Where a desk's side trim meets its rear trim, the corner must be rounded, because people and hoses pass behind it. Taking the desk's vertical corner edge as datum, both trims stand 31.75 mm out from the desk's faces, are 120.65 mm high, and end 12 mm short of the corner. Small flat caps close the space above and below. Each desk has a left and a right corner, 240 a year in all, welded and painted with the trims.

The outer faces of both trims lie 31.75 mm from the desk, so an arc of that radius about the desk's own corner runs into each without a step. I roll it from 1.9 mm DC01, with 29.85 mm inside.

A straight leg of 12 mm follows at each end of the arc. It bridges the gap to the trim and puts the butt weld on flat metal, where it can be ground without spoiling the curve.

The piece is 120.65 mm high, like the trims, and the same about its diagonal. It therefore fits left and right, and the blank is a plain laser-cut rectangle.

CAD program (OpenSCAD, mm):

```openscad
// Trim corner. About the desk's corner.

$fn = 192;

SHEET = 1.9;

TRIM_W = 31.75;
TRIM_H = 120.65;
TRIM_CORNER_LEG = 12;

// Points of an arc about the origin, from angle a to angle b.
function arc(r, a, b) =
    let (steps = ceil($fn * abs(b - a) / 360))
    [for (i = [0:steps])
        let (angle = a + (b - a) * i / steps)
        r * [cos(angle), sin(angle)]];

// The section of bent sheet: a quarter turn about the origin, with a straight leg at each end.
module folded(radius, thickness, leg) {
    inner = radius - thickness;
    polygon(concat(
        [[radius, -leg]],
        arc(radius, 0, 90),
        [[-leg, radius], [-leg, inner]],
        arc(inner, 90, 0),
        [[inner, -leg]]
    ));
}

linear_extrude(height = TRIM_H)
    folded(TRIM_W, SHEET, TRIM_CORNER_LEG);
```
